This part carries one wiper shaft, joins it to the module's frame and holds one body mount. Datum: the shaft's axis, level with the frame tube's axis; front is the linkage side.

- Shaft: 11.95 mm, rocks through 78 degrees under grease. Washers run on the part's end faces, 12.5 mm in front and 62 mm behind. An O-ring 12 x 1.5 seals each end.
- Frame: steel tube, bore 17, wall 1.5 mm, which can be dented inward by 1.5 mm. It starts 25.5 mm to the right, with its axis 7 mm above the datum.
- Mount: a rubber grommet, waist 23.5 x 17 mm oblong and 3 mm wide, centred 41 mm left and 1.5 mm below, with the waist's front edge level with the datum.
- Load: 600 N along the tube, 49.5 mm in front of the datum.
- -30 to +80 °C, spray and salt.
- 200,000 a year, at a price that makes every extra bought piece count.

One moulding in PA6-GF30 does three jobs: bearing, frame joint and mount. The shaft runs straight in the boss, reamed to 12.05, so no bushes are bought. Three grooves from each end hold grease, and 14.5 seats squeeze the O-rings by 15 %.

The pull bends the joint with 600 N x 49.5 mm = 29.7 N m. The spigot is 17 across with a core of 8.6, so its plastic lies outside, where bending is highest: 29.7 N m / 451 mm³ = 66 MPa at the root. A 1 mm radius eases that corner, and the tube starts clear of it. Four grooves take the tube's dents.

The boss reaches 62 behind the datum, so two sloping ribs brace it toward the spigot. The mount's plate is 3 thick to fit the grommet's waist, with a rim 10 deep to stiffen it.

Walls near 3 and 0.5 to 1 degree of draft suit injection moulding; a slide forms the spigot's core. Bore and seal seats are finished afterwards.

The model, in FreeCAD:

```python
"""Left pivot housing."""

import math
import FreeCAD as App
import Part
from FreeCAD import Vector

DRAFT = 1
FIT = 0.05
PIVOT_Y = -47.5
LEVER_Z = 14.5
COLLAR_H = 1.5
TUBE_D, TUBE_WALL, TUBE_Y = 20, 1.5, -40.5
DENT_R, DENT_DEEP, DENT_AT, DENT_ANGLE = 4, 1.5, (11, 26), 38
SHOULDER, ROOT_R, SPIGOT_L, SPIGOT_BORE = 24.5, 1, 34, 8.6  # from the pivot
PLATE_W, PLATE_T, PLATE_DEEP, PLATE_END, PLATE_DROP = 30, 3, 10, 62, 1.5  # the eye plate
BOSS_D, BOSS_BACK = 18.5, -62  # the pivot boss reaches past the motor, through the cowl
GUSSETS, GUSSET_DEEP = [(0, 3), (6, 8.5)], 26  # two sloping ribs behind the plate brace the boss against the spigot
EYE_X = 41
GROMMET_WAIST = (23.5, 17)
SHAFT_D = 12
PIVOT_BORE, GREASE_GROOVE = SHAFT_D + FIT, (6.7, 2)  # a pivot shaft runs in its greased boss; reach and width of three grooves
GLAND_D = 14.5
GLAND_L = 2.5
LEAD_IN = 20
SHIM_T = 0.5
BOSS_FRONT = LEVER_Z - COLLAR_H - SHIM_T


def corners(points, inset=0):
    """Start, middle and end of the round at each corner, with the sides moved inwards by the inset."""
    rounds = []
    for before, point, after in zip(points[-1:] + points[:-1], points, points[1:] + points[:1]):
        corner = Vector(point[0], point[1], 0)
        back = (Vector(before[0], before[1], 0) - corner).normalize()
        ahead = (Vector(after[0], after[1], 0) - corner).normalize()
        inward = (back + ahead).normalize()
        half = back.getAngle(ahead) / 2
        r = point[2] - inset if len(point) == 3 else 0
        corner = corner + inward * (inset / math.sin(half))
        reach = r / math.tan(half)
        rounds.append((corner + back * reach, corner + inward * (r / math.sin(half) - r), corner + ahead * reach))
    return rounds


def outline(points, inset=0):
    """A polygon; a third number rounds that corner."""
    rounds = corners(points, inset)
    edges = []
    for (start, middle, end), following in zip(rounds, rounds[1:] + rounds[:1]):
        if start != end:
            edges.append(Part.Arc(start, middle, end).toShape())
        edges.append(Part.LineSegment(end, following[0]).toShape())
    return Part.Face(Part.Wire(edges))


def rectangle(x0, x1, y0, y1, r=0):
    return [(*p, r) if r else p for p in ((x0, y0), (x1, y0), (x1, y1), (x0, y1))]


def turned(points):
    """An outline of (radius, z), revolved about z."""
    profile = outline(points).rotated(Vector(0, 0, 0), Vector(1, 1, 1), 120)  # into the YZ plane
    return profile.revolve(Vector(0, 0, 0), Vector(0, 0, 1), 360)


def prism(points, z0, z1, angle=0):
    """An outline at z0, extruded to z1, narrowing by the draft angle."""
    rise = Vector(0, 0, z1 - z0)
    if not angle:
        return outline(points).translated(Vector(0, 0, z0)).extrude(rise)

    inset = abs(z1 - z0) * math.tan(math.radians(angle))
    near = corners(points)
    far = [[p + rise for p in c] for c in corners(points, inset)]
    faces = [outline(points), outline(points, inset).translated(rise)]
    for i in range(len(points)):
        start, middle, end = near[i - 1]
        faces.append(Part.Face(Part.makePolygon([end, near[i][0], far[i][0], far[i - 1][2], end])))
        if start != end:
            arc = Part.Arc(start, middle, end).toShape()
            turn = math.degrees(arc.LastParameter - arc.FirstParameter)
            side = Part.LineSegment(start, far[i - 1][0]).toShape()
            faces.append(side.revolve(arc.Curve.Center, arc.Curve.Axis, turn))
    solid = Part.makeSolid(Part.Shell(faces))
    solid = Part.makeSolid(Part.Shell(solid.Faces))  # a forward solid, its faces all pointing outwards
    return solid.translated(Vector(0, 0, z0))


def dent(radius):
    """The crimping punch at one dent, measured from the tube's end along x."""
    x0, x1 = DENT_AT
    s = radius * math.sqrt(0.5)
    a, b = Vector(x0 - radius, 0, 0), Vector(x0, radius, 0)
    c, d = Vector(x1, radius, 0), Vector(x1 + radius, 0, 0)
    edges = [
        Part.Arc(a, Vector(x0 - s, s, 0), b).toShape(),
        Part.LineSegment(b, c).toShape(),
        Part.Arc(c, Vector(x1 + s, s, 0), d).toShape(),
        Part.LineSegment(d, a).toShape(),
    ]
    punch = Part.Face(Part.Wire(edges)).revolve(Vector(0, 0, 0), Vector(1, 0, 0), 360)
    return punch.translated(Vector(0, 0, TUBE_D / 2 + DENT_R - DENT_DEEP))


DENT_WAYS = [half + way * DENT_ANGLE for half in (0, 180) for way in (1, -1)]


def plate_plan(inset):
    low, high, r = -PLATE_W / 2 - PLATE_DROP + inset, PLATE_W / 2 - PLATE_DROP - inset, PLATE_W / 2 - inset - 1
    return [(inset - PLATE_END, low, r), (SHOULDER - inset, low, 5 - inset), (SHOULDER - inset, high, 1), (inset - PLATE_END, high, r)]


BOSS_MOUTHS = [(BOSS_FRONT, -1), (BOSS_BACK, 1)]  # level and way in


def on_spigot(body):
    """Turns a body from the z axis onto the spigot's axis."""
    return body.rotated(Vector(0, 0, 0), Vector(0, 1, 0), 90).translated(Vector(SHOULDER, TUBE_Y - PIVOT_Y, 0))


def gland_core(mouth, way):
    """An O-ring's seat before it is reamed, with its finished lead-in."""
    wide, r = GLAND_D / 2 + 0.35, GLAND_D / 2 - 0.25
    profile = [(0, 0), (wide, 0), (r, (wide - r) / math.tan(math.radians(LEAD_IN))), (r - 0.05, GLAND_L), (0, GLAND_L)]
    return turned([(x, mouth + way * z) for x, z in profile])


def spigot_core():
    """The pin that hollows the spigot, so that its plastic lies outside, where the rod's offset pull bends it."""
    mouth = SPIGOT_BORE / 2 + 0.35
    return on_spigot(turned([(0, 0), (SPIGOT_BORE / 2, 0, 2), (mouth, SPIGOT_L), (mouth, 2 * SPIGOT_L), (0, 2 * SPIGOT_L)]))


def pivot_moulding():
    front, rise, lean, r = BOSS_FRONT, TUBE_Y - PIVOT_Y, math.tan(math.radians(DRAFT / 2)), TUBE_D / 2 - TUBE_WALL

    foot = r + ROOT_R + 0.1
    spigot = on_spigot(turned([(0, -1), (foot, -1), (foot, 0), (r, 0, ROOT_R), (r, SPIGOT_L - 0.8), (r - 0.8, SPIGOT_L), (0, SPIGOT_L)]))
    for way in DENT_WAYS:
        punch = dent(DENT_R + TUBE_WALL).rotated(Vector(0, 0, 0), Vector(1, 0, 0), way)
        spigot = spigot.cut(punch.translated(Vector(SHOULDER + ROOT_R, rise, 0)))  # grooves that the tube is crimped into
    spigot = spigot.cut(spigot_core())

    slab = rectangle(SHOULDER - 3, SHOULDER, -PLATE_W, PLATE_W)
    shoulder = Part.makeCylinder(TUBE_D / 2 - 0.3, SHOULDER, Vector(0, rise, 0), Vector(1, 0, 0))
    shoulder = shoulder.common(prism(slab, 0, TUBE_D, DRAFT).fuse(prism(slab, 0, -TUBE_D, DRAFT)))

    slope = outline([(0, 5), (0, -GUSSET_DEEP), (SHOULDER - 1, -PLATE_DEEP), (SHOULDER - 1, 5)])
    slope = slope.rotated(Vector(0, 0, 0), Vector(1, 0, 0), 90).translated(Vector(0, -PLATE_W, 0))
    wedge = slope.extrude(Vector(0, 2 * PLATE_W, 0))

    housing = prism(plate_plan(0), 0, -PLATE_DEEP, DRAFT)
    housing = housing.cut(prism(plate_plan(2.5), -PLATE_DEEP, -PLATE_T, DRAFT))
    housing = housing.makeFillet(0.8, [e for e in housing.Edges if abs(e.CenterOfMass.z + PLATE_T) < 0.01])
    box = [(0, 8), (9, 10.8), (SHOULDER - 1.5, 10.8, 1), (SHOULDER - 1.5, -10.8, 1), (9, -10.8), (0, -8)]  # from boss to shoulder
    housing = (
        housing.fuse(prism(box[::-1], 0, 8, DRAFT))
        .fuse(prism(rectangle(8, 17, -1, 1), 8, 9))
        .fuse(prism(rectangle(19.5, 21.5, -10.5, 10.5), 8, 10))
        .fuse(prism(rectangle(8, SHOULDER - 3, -13.8, -12.3), 0, 2))
    )
    around = BOSS_D / 2 + 0.7
    widened = around + (5 + PLATE_T) * math.tan(math.radians(DRAFT))
    hollow = prism(rectangle(6, SHOULDER - 3.6, -8, 8, 1), -PLATE_T, 5, DRAFT).cut(
        turned([(0, -PLATE_T), (around, -PLATE_T), (widened, 5), (0, 5)])
    )
    housing = housing.cut(hollow).fuse(shoulder)
    for sides in GUSSETS:
        housing = housing.fuse(prism(rectangle(2, SHOULDER, *sides), 5, -GUSSET_DEEP, DRAFT / 2).common(wedge))
    housing = housing.fuse(prism(rectangle(-5.8, 5.8, 7, PLATE_W / 2 - PLATE_DROP - 1), -PLATE_T, -PLATE_DEEP, DRAFT))  # the rim runs into the boss
    housing = housing.cut(prism(rectangle(-3.8, 3.8, 0, PLATE_W), -PLATE_DEEP, -PLATE_T, DRAFT))

    housing = housing.fuse(turned([(0, BOSS_BACK), (BOSS_D / 2, BOSS_BACK), (BOSS_D / 2 - BOSS_BACK * lean, 0), (BOSS_D / 2, front), (0, front)]))
    cored = PIVOT_BORE / 2 - 0.15
    housing = housing.cut(turned([(0, BOSS_BACK), (cored, BOSS_BACK), (cored + BOSS_BACK * lean, 0), (cored - 0.3, front), (0, front)]))
    for mouth, way in BOSS_MOUTHS:
        housing = housing.cut(gland_core(mouth, way))
        groove = prism(rectangle(0, GREASE_GROOVE[0], -GREASE_GROOVE[1] / 2, GREASE_GROOVE[1] / 2), mouth, 0, DRAFT / 2)
        for angle in (90, 210, 330):
            housing = housing.cut(groove.rotated(Vector(0, 0, 0), Vector(0, 0, 1), angle))

    length, width = GROMMET_WAIST
    x, y = (length - width) / 2, width / 2
    edges = [
        Part.LineSegment(Vector(-x, -y, 0), Vector(x, -y, 0)).toShape(),
        Part.Arc(Vector(x, -y, 0), Vector(length / 2, 0, 0), Vector(x, y, 0)).toShape(),
        Part.LineSegment(Vector(x, y, 0), Vector(-x, y, 0)).toShape(),
        Part.Arc(Vector(-x, y, 0), Vector(-length / 2, 0, 0), Vector(-x, -y, 0)).toShape(),
    ]
    eye = Part.Face(Part.Wire(edges)).extrude(Vector(0, 0, -PLATE_T)).translated(Vector(-EYE_X, -PLATE_DROP, 0))
    return housing.cut(eye).fuse(spigot)


r, drilled, deep = GLAND_D / 2, GLAND_D / 2 - 0.15, GLAND_L
seat = [(0, 0), (r, 0), (r, deep), (drilled, deep), (drilled, deep + 0.5), (0, deep + 0.5 + 0.6 * drilled)]
housing = pivot_moulding().cut(turned(rectangle(0, PIVOT_BORE / 2, BOSS_BACK, -BOSS_BACK)))
for mouth, way in BOSS_MOUTHS:
    housing = housing.cut(turned([(x, mouth + way * z) for x, z in seat]))

result = housing.removeSplitter()
Part.show(result)
```
